Behind this cover are the 115 and 230 V terminals of a conveyor's speed controller, and it comes off for wiring. Measure from the bottom rear edge of the controller. The wiring tray's underside is at height 0, and its floor is 74 mm wide at the front and ends 130 forward. The inverter's front face is 135.5 forward and begins at height 45; the space between is open and must be closed. Side panels stand 44 mm either side of the middle; their feet, folded in onto the tray's floor from 98 to 129 forward, close the gaps beside it. The tray has M3 threads 123 forward and 24 either side, and other screw heads, 6 mm across, 110 forward and 32 either side. No gap may exceed 6 mm, and the cover must be earthed through its fixing. It sees only hands, in dry indoor air; 2,000 a year.

The opening has a floor and a front, so one bent sheet closes it. I use 1.5 mm DC01, laser cut and bent once; 2,000 a year needs no press tool.

The short leg lies under the tray with two 3.4 mm holes for the M3 screws. It ends 117 mm forward, so it stays clear of the other screw heads at 110. The front leg leans outward from the tray to the inverter and overlaps the inverter's face by 3 mm, with about 0.2 mm between them at the closest point.

At 80 mm wide it leaves 4 mm to each side panel, under the 6 mm limit. Toothed washers under the screw heads bite through the paint, so that the screws earth the cover. The front leg has no holes. Even 3 mm ones, though under the 6 mm limit, would open toward the live terminals, and nothing would use them.

The part in FreeCAD (millimetres):

```python
"""Terminal cover."""

import FreeCAD as App
import Part
from FreeCAD import Vector

UP = Vector(0, 0, 1)
DOWN = Vector(0, 0, -1)
SIDES = (-1, 1)
CLEAR = {3: 3.4, 4: 4.5, 5: 5.5, 6: 6.6, 8: 9}
SHEET = 1.5
SHEET_R = 1.5
INVERTER_Z = (45, 167)
INVERTER_CHIN = -135.5
CASE_W = 80
TRAY_L = 130
CHIN_SCREW = (-123, 24)

# The sheet's middle line
start = Vector(CHIN_SCREW[0] + 6, 0, -SHEET / 2)
corner = Vector(-TRAY_L - 3, 0, -SHEET / 2)
top = Vector(INVERTER_CHIN - 1.2, 0, INVERTER_Z[0] + 3)

# Half the thickness, towards the inside of the bend
inward = Vector(top.z - corner.z, 0, corner.x - top.x).normalize()
foot_half = UP * (SHEET / 2)
chin_half = inward * (SHEET / 2)
mitre = (foot_half + chin_half) * (1 / (1 + UP.dot(inward)))

points = [
    start - foot_half,
    corner - mitre,
    top - chin_half,
    top + chin_half,
    corner + mitre,
    start + foot_half,
]
profile = Part.Face(Part.makePolygon(points + points[:1]))
profile.translate(Vector(0, -CASE_W / 2, 0))
piece = profile.extrude(Vector(0, CASE_W, 0))

# Bend, inside and outside
for spot, radius in ((corner + mitre, SHEET_R), (corner - mitre, SHEET_R + SHEET)):
    bend = [e for e in piece.Edges if (e.CenterOfMass - spot).Length < 0.001]
    piece = piece.makeFillet(radius, bend)

holes = [
    Part.makeCylinder(CLEAR[3] / 2, SHEET, Vector(CHIN_SCREW[0], s * CHIN_SCREW[1], 0), DOWN)
    for s in SIDES
]

result = piece.cut(holes)
Part.show(result)
```
